A motion platform's base has upright walls between its corners. Design the wall that also holds electrical plates. Datum: the middle of its outer face, x along, y up.

1. Deck and floor lie on it at y = ±129. Their M6 screws sit 24 mm behind the face: deck at nine places, 55.5 mm apart; floor at 0, ±80, ±155 and ±220.
2. The floor plates have 6.3 mm locating holes on that line at ±40 and ±188.
3. At x = ±260 it meets corner pieces whose faces turn 30° inward. Their M8 bolts sit 12 mm from that edge at y = 0 and ±116, and 26 mm from it at ±58.
4. A 335 × 94 mm plate lies flush in it, centred at y = −56.5.
5. A tray behind has M4 threads at (±104, −2), (±104, −111), (±176, −17), (±176, −94), (144, 1) and (176, 1).
6. An earth bar behind has M5 threads at (150, 72.5) and (150, 93.5).
7. Each end brings up to 440 N m in the wall's plane.
8. 120 a year.

The neighbours that carry load bolt to its edges, so the wall becomes a shallow tray: 4 mm S235, laser-cut, with four folds. Top and bottom rims are 40 mm wide and take deck and floor. End tabs, 37 mm long, fold 30° to meet the corners.

The rims are also the chords of a beam. 440 N m over about 240 mm gives 1.8 kN in each, or some 9 MPa where the window and an upper opening leave least steel. So 4 mm is ample.

It is too thin for M6 and M8 threads, so self-clinching nuts go into rims and tabs. Pins pressed into the bottom rim locate the floor before any screw is in. Nut holes near a bend, and the pin holes, are drilled after folding, because the bend would pull them out of place.

The flush plate gets a 336 × 95 mm window, a seam of 0.5 mm all round. Five openings above it lighten the wall. Small reliefs at the rims' ends let the four folds close without tearing.

The part in CadQuery (millimetres):

```python
"""Side panel. The origin lies in the middle of the wall's inner face: the outer face, the brief's datum, is at z = 4, and rims and tabs fold toward -z."""

import math
import cadquery as cq

SHEET = 4
RELIEF = 4
CLEAR = {3: 3.4, 4: 4.5, 5: 5.5, 6: 6.6, 8: 9, 10: 11}
CLINCH = {5: (6.4, 0.9, 8.7, 2), 6: (8.7, 0.9, 11, 4), 8: (10.5, 2.2, 12.7, 5.5)}  # self-clinching nuts: hole, shank, body, height
CLINCH_HOLE = {d: size[0] for d, size in CLINCH.items()}
PANEL_D, PANEL_HALF, PANEL_LOW, PANEL_HIGH = 276, 260, 160, 418
PANEL_RISE = (PANEL_HIGH - PANEL_LOW) / 2
RIM_HALF, RIM_WIDTH, RIM_SCREW_D = 238, 40, 252
TAB_ANGLE, TAB_LENGTH = 30, 37
TAB_BOLTS = [(26 if k % 2 else 12, 58 * k) for k in range(-2, 3)]  # from the panel's corner, and up
DECK_SCREWS = [55.5 * k for k in range(-4, 5)]
FLOOR_SCREWS = (-220, -155, -80, 0, 80, 155, 220)
PILOTS = (-188, -40, 40, 188)
PILOT_D = 6
VENT_NEAR, VENT_FAR, VENT_R = 15, 93, 7
VENTS = [((-14, 14), (-50, 50)), ((55, 104), (91, 142)), ((146, 219), (183, 219))]  # each window's near and far edge
PORT_WINDOW = (336, 95, -56.5)
EXTRA_SCREWS = [(144, 1), (176, 1)]  # their mirror images, and the earth bar's, are open holes
SIDE_SCREWS = [(s * x, y) for s in (-1, 1) for x, y in ((104, -2), (104, -111), (176, -17), (176, -94))] + EXTRA_SCREWS
EARTH_BAR_AT = (150, 83)
EARTH_BAR_PITCH = 21
WINDOW_R = 8


def both_y(half):
    return list(half) + [(x, -y) for x, y in reversed(half)]


def both_x(half):
    return list(half) + [(-x, y) for x, y in reversed(half)]


def setback(radius, angle):
    return radius * math.tan(math.radians(angle / 2))


def drill(body, places, d):
    """Round holes through a sheet that lies on XY."""
    return body.pushPoints(places).circle(d / 2).cutThruAll()


def lip(half, length, radius=3):
    """A flat flange that leads from the x axis toward +y."""
    return (
        cq.Workplane("XY")
        .box(2 * half, length, SHEET, centered=(True, False, False))
        .edges("|Z and >Y")
        .fillet(radius)
    )


def fold(flange, half, angle, outward, distance):
    """Folds a flat flange toward -z, adds its bend and puts both at the sheet's edge."""
    start, end = (0, -SHEET), (-1, -SHEET)
    bend = (
        cq.Workplane("XZ")
        .polyline([(-half, 0), (half, 0), (half, SHEET), (-half, SHEET)])
        .close()
        .revolve(angle, start, end)
    )
    return (
        bend.union(flange.rotate((0, 0, -SHEET), (-1, 0, -SHEET), angle))
        .translate((0, distance, 0))
        .rotate((0, 0, 0), (0, 0, 1), outward - 90)
    )


EARTH_BAR_SCREWS = [(EARTH_BAR_AT[0], EARTH_BAR_AT[1] + s * EARTH_BAR_PITCH / 2) for s in (-1, 1)]
screws = {4: SIDE_SCREWS + [(-x, y) for x, y in EXTRA_SCREWS], 5: both_x(EARTH_BAR_SCREWS)}

end, rim = PANEL_HALF - setback(2 * SHEET, TAB_ANGLE), PANEL_RISE - 2 * SHEET
top = [(RIM_HALF, rim), (RIM_HALF, rim - 4), (RIM_HALF + RELIEF, rim - 4), (RIM_HALF + RELIEF, PANEL_RISE), (end, PANEL_RISE)]

# wall, with rounded bend reliefs
part = (
    cq.Workplane("XY")
    .polyline(both_x(both_y(top)))
    .close()
    .extrude(SHEET)
    .edges("|Z")
    .filter(lambda e: abs(e.Center().y) < rim - 2)
    .fillet(1.9)
)

# vents and port window
for (a, b), (c, d) in VENTS:
    for s in (1, -1) if a > 0 else (1,):
        vent = (
            cq.Workplane("XY")
            .polyline([(s * a, VENT_NEAR), (s * b, VENT_NEAR), (s * d, VENT_FAR), (s * c, VENT_FAR)])
            .close()
            .extrude(SHEET)
            .edges("|Z")
            .fillet(VENT_R)
        )
        part = part.cut(vent)
window = (
    cq.Workplane("XY", origin=(0, PORT_WINDOW[2], 0))
    .rect(*PORT_WINDOW[:2])
    .extrude(SHEET)
    .edges("|Z")
    .fillet(WINDOW_R)
)
part = part.cut(window)

for size, places in screws.items():
    part = drill(part, places, CLEAR[size])

# rims
for s, holes in ((1, DECK_SCREWS), (-1, FLOOR_SCREWS)):
    flange = lip(RIM_HALF, RIM_WIDTH - 2 * SHEET)
    flange = drill(flange, [(x, PANEL_D - RIM_SCREW_D - 2 * SHEET) for x in holes], CLINCH_HOLE[6])
    if s < 0:
        flange = drill(flange, [(x, PANEL_D - RIM_SCREW_D - 2 * SHEET) for x in PILOTS], PILOT_D)
    part = part.union(fold(flange, RIM_HALF, 90, s * 90, rim))

# tabs
tab = lip(PANEL_RISE, TAB_LENGTH - (PANEL_HALF - end))
tab = drill(tab, [(up, along - (PANEL_HALF - end)) for along, up in TAB_BOLTS], CLINCH_HOLE[8])
for outward in (0, 180):
    part = part.union(fold(tab, PANEL_RISE, TAB_ANGLE, outward, end))

result = part
```
